The rear wall of a blower's spiral casing. Datum: the shaft's axis, x to the right, y up.

- The spiral wall, 2 mm thick, is welded to it. Its inside follows a radius of 200 about the axis over the top and left, then 226 about (26, -4) round the bottom. The outlet lies between x 148 and 252, and ends at y 230.
- A 360 mm impeller is drawn out through this wall for service. A flange ring, 400 outside and 365 bore, is welded on behind.
- Water must drain from the lowest point into a boss 28 outside.
- Two feet, 40 wide and 6 thick, are welded to the rear face at x -115 and 115, with their undersides 190 below the axis.
- Moist gas with NOx and acid traces, 80 °C, up to 6 kPa. 40 a year.

The wall is one flat piece, so I laser-cut it from 316L and let the cut edge carry the spiral shape. The outline stands 12 mm outside the gas space: 2 for the spiral wall and 10 as a lip, on which the wall is welded from outside. At the outlet it ends level with the duct, at y 230.

The opening is 365, like the ring's, and leaves 2.5 mm round the impeller as it is drawn out.

The drain is an 18 mm hole at (26, -221). Its lower edge is at -230, exactly the bottom of the spiral, so the wall itself holds no water back. The hose elbow screwed into the boss does: its narrowest bore, 9 mm, lies on the hole's axis with its floor at -225.5, so a puddle 4.5 mm deep, about 28 ml, stays behind. The hole can't go lower, as the spiral wall stands there. An elbow bored 14 right through, like its hose, would leave 2 mm.

At 6 kPa the narrow rim round the opening is hardly stressed. The thickness of 4 mm is there for the welds of ring and feet.

The spiral outline alone is too narrow for the left foot. At y -190 its edge stands at x -122.5 and the foot reaches to -135, so 12.5 of its 40 mm would hang free. The wall therefore has an ear there: a rectangle from (-142, -198) to (-90, -170), which leaves 7 mm beside the foot and 8 mm below it for its weld.

CAD program (OpenSCAD, mm):

```openscad
// Blower back cheek.

$fn = 360;

PROBE_HOLE = 18;
SCROLL_RS = [200, 226];
SCROLL_FLAT = 4;
SCROLL_W = 104;
SCROLL_T = 2;
SCROLL_LIP = 10;
SCROLL_TOP = 230;
CHEEK_T = 4;
SCROLL_DRAIN = [SCROLL_RS[1] - SCROLL_RS[0], PROBE_HOLE / 2 - SCROLL_FLAT - SCROLL_RS[1]];
MOUTH_XS = [2 * SCROLL_RS[1] - SCROLL_RS[0] - SCROLL_W, 2 * SCROLL_RS[1] - SCROLL_RS[0]];
IMPELLER_D = 360;
COVER_BORE = IMPELLER_D + 5;
FOOT_EAR = [[-142, -198], [-90, -170]];  // two corners; it backs the left foot, which reaches past the spiral outline
eps = 0.01;

// Points along an arc, both ends included.
function arc(centre, r, from, to) =
    let (n = ceil($fn * abs(to - from) / 360))
    [for (i = [0:n]) let (a = from + (to - from) * i / n) centre + r * [cos(a), sin(a)]];

// Round holes through the sheet.
module pierce(points, d) {
    for (p = points)
        translate([p[0], p[1], -eps])
            cylinder(d = d, h = CHEEK_T + 2 * eps);
}

// The room inside the scroll, grown on all sides but the outlet's end: two arcs with a short flat between them, and the mouth.
module scroll_outline(grow) {
    r1 = SCROLL_RS[0] + grow;
    r2 = SCROLL_RS[1] + grow;
    centre = SCROLL_RS[1] - SCROLL_RS[0];
    left = MOUTH_XS[0] - grow;
    right = MOUTH_XS[1] + grow;
    polygon(concat(
        arc([0, 0], r1, acos(left / r1), 180),
        arc([centre, -SCROLL_FLAT], r2, 180, 360),
        [[right, SCROLL_TOP], [left, SCROLL_TOP]]
    ));
}

module cheek(bore, drains = []) {
    difference() {
        linear_extrude(CHEEK_T) {
            scroll_outline(SCROLL_T + SCROLL_LIP);
            translate(FOOT_EAR[0])
                square(FOOT_EAR[1] - FOOT_EAR[0]);
        }
        pierce([[0, 0]], bore);
        pierce(drains, PROBE_HOLE);
    }
}

cheek(COVER_BORE, [SCROLL_DRAIN]);
```
